The lit face of a small drone, under 50 g with its lamps, needs something upright to screw to. In mm, x from the middle, y aft, z up, with your part's front at y -53:

- Below, it drops into a hook on the battery tray, 8 wide and 2.5 high, with a gap of 2.1 and its floor at z -23.
- One M3 button-head screw, its head 5.7 across and 1.65 high, goes aft at (0, 6.5) into a block whose face is at y -51.
- The face's 2 mm screws pass forward at (±16.1, 34.2) and (±13.8, -15.6).
- Four posts of the face's light plate, 2.2 across, bear on the front at (±14.2, 22) and (±13.2, -5).
- From z 17 up, it stands inside the face, which is 36.5 wide there.
- The lamps' two-core lead crosses forward at (0, 36.4).

The lamp board's live back is 2 in front of it. A 3 g landing gives 1.5 N.

With 1.5 N to carry and a live board 2 mm away, a flat plate that insulates is enough: 2 mm phenolic laminate, routed and drilled from sheet. That thickness also fits the 2.1 mm hook. Sheet sold as 2 mm can be some 0.2 mm over, though; the foot of a thick one is sanded down to 2 mm on its front, where the hook takes it.

The hook holds the lower edge and one M3 screw holds the middle, so the plate goes in with a single fastener. Its button head leaves only 0.35 mm to the lamp board's live back, and a pan or cap head would hit it. The board's back must therefore have no solder joint or bare copper within a circle of 8 mm about (0, 6.5). The plate's foot is 20 mm wide, more than the hook, and the outline then widens to 32 mm for the lower face screws. Near the top it grows to 36.2 mm, as the upper screws sit at ±16.1 mm; that leaves 0.9 mm outside their 2.2 mm holes and just clears the inside of the face.

The top edge dips from z 37 to z 31 in the middle and lets the lamp lead over. A window, 16 x 14 mm, lies below the M3 screw; it keeps clear of the four posts, which need solid plate behind them.

CAD program (CadQuery, mm):

```python
"""Nose plate. It stands in the tray's hook and is screwed to the front deck block, so that no screw points at the pack.

It is drawn lying flat: y here is the brief's z, and z runs forward from the plate's back, which is at the brief's y -51.
"""

import cadquery as cq

PLATE = 2  # thickness
CLEAR_20 = 2.2
CLEAR_3 = 3.2
FACE_SCREWS = [(-16.1, 34.2), (16.1, 34.2), (-13.8, -15.6), (13.8, -15.6)]
NOSE_FOOT = -23
BLOCK_INSERT_Z = 6.5


def symmetric(half):
    """A closed outline from its right half, listed from the bottom up."""
    return cq.Workplane("XY").polyline(half + [(-x, y) for x, y in reversed(half)]).close()


nose = (
    symmetric([(10, NOSE_FOOT), (16, NOSE_FOOT + 3), (16.4, 20), (18.1, 31), (18.1, 37), (11, 37), (7, 31)])
    .extrude(PLATE)
    .edges("|Z")
    .fillet(1.2)
)
window = cq.Workplane("XY").center(0, -9).rect(16, 14).extrude(PLATE).edges("|Z").fillet(4)

result = (
    nose.cut(window)
    .faces(">Z")
    .workplane(origin=(0, 0, 0))
    .pushPoints(FACE_SCREWS)
    .hole(CLEAR_20)
    .faces(">Z")
    .workplane(origin=(0, 0, 0))
    .pushPoints([(0, BLOCK_INSERT_Z)])
    .hole(CLEAR_3)
)
```
